Two hydraulic cylinders close the roller arms, one to each side. Their base pins need a support behind the cylinders; a second plate, 102 ahead, holds the pins' front ends.

Datum: the middle plane, at the height of the pins. The pins are 30 in diameter and lie 42 to each side. Round each pin, a boss of 54 diameter will be welded to the front face. Overhead is the carrier's top plate. Its underside is 81 above the pins at the front face of your part, and rises 8.5° towards the rear.

At peak pressure, each pin brings 45.5 kN to this support. Both forces point inward, towards each other, and stay within 5° of level. They reverse at about 70% when the arms open. Chips and oil collect here. One per head, 60 heads a year.

The two cylinders push against each other, so the support's main task is to join their pins by a short, straight strut. A single S355 plate, 12.7 thick, does that. It hangs from the top plate by one weld, which sees only the small difference between the two sides and a downward pull of up to 2 × 45.5 × sin 5° = 8 kN.

Between the holes, the plate is 118 high. It carries 45.5 kN at 45,500 / (118 × 12.7) = 30 MPa on average. In the hole alone, the pin presses with 45,500 / (30 × 12.7) = 119 MPa, and the boss adds to that length.

The plate is 210 wide at the weld and narrows to 160 below, with corners of 30. It ends 37 under the pins' axes, so 22 is left beneath each hole and the 54 bosses have plate behind them all round.

The top edge is cut square. As the top plate rises to the rear, the joint opens by 1.9 there and takes the weld. The 30 holes are bored after welding, together with the front plate's, so that the pins slide in.

The part in build123d (millimetres):

```python
"""Rear anchor. X runs across from the middle plane, Y up from 25 below the pins' axes, and Z forward from the rear face."""

import math
from functools import cache
from build123d import *

T13 = 12.7
ARM_Y = 240
EYE_PIN = 30
BAY = 102
ARM_BAY = 302
CARRIER_FRONT, CARRIER_REAR = ARM_Y - ARM_BAY / 2, ARM_Y + ARM_BAY / 2
CARRIER_TOP = [(CARRIER_FRONT, 79), (CARRIER_REAR, 124)]
ARM_BASE = (42, 25)
ARM_CYLINDER_Y = 222
CUT = Mode.SUBTRACT


def both(*half):
    """A symmetric outline from its right half."""
    return [*half, *((-p[0], *p[1:]) for p in half[::-1] if p[0])]


def shape(points):
    """A face through corners (x, y), rounded corners (x, y, radius) and points (x, y, "arc") that an arc passes."""
    at = [Vector(p[0], p[1]) for p in points]
    edges, ends = [], []
    for k, p in enumerate(points):
        first = last = at[k]
        if len(p) == 3 and p[2] != "arc":
            u, v = (at[k - 1] - at[k]).normalized(), (at[(k + 1) % len(at)] - at[k]).normalized()
            half = math.radians(u.get_angle(v)) / 2
            first, last = at[k] + u * (p[2] / math.tan(half)), at[k] + v * (p[2] / math.tan(half))
            edges.append(Edge.make_three_point_arc(first, at[k] + (u + v).normalized() * (p[2] / math.sin(half) - p[2]), last))
        ends.append((first, last))
    for k, p in enumerate(points):
        if p[-1] == "arc":
            edges.append(Edge.make_three_point_arc(at[k - 1], at[k], at[(k + 1) % len(at)]))
        elif points[k - 1][-1] != "arc":
            edges.append(Edge.make_line(ends[k - 1][1], ends[k][0]))
    face = Face(Wire(edges))
    return face if face.normal_at().Z > 0 else -face


def outline(*points, mode=Mode.ADD):
    add(shape(points), mode=mode)


def discs(d, *centres, mode=Mode.ADD):
    with Locations(*centres):
        Circle(d / 2, mode=mode)


def holes(d, *centres):
    discs(d, *centres, mode=CUT)


def anchor(y):
    """Hangs from the carrier's top and holds the bases of both arm cylinders."""
    (y0, z0), (y1, z1) = CARRIER_TOP
    with BuildPart() as p:
        with BuildSketch():
            outline(*both((80, -12, 30), (105, z0 + (y - y0) * (z1 - z0) / (y1 - y0))))
            holes(EYE_PIN, ARM_BASE, (-ARM_BASE[0], ARM_BASE[1]))
        extrude(amount=T13)
    return p.part


@cache
def make_rear_anchor():
    return anchor(ARM_CYLINDER_Y + BAY / 2)


result = make_rear_anchor()
```
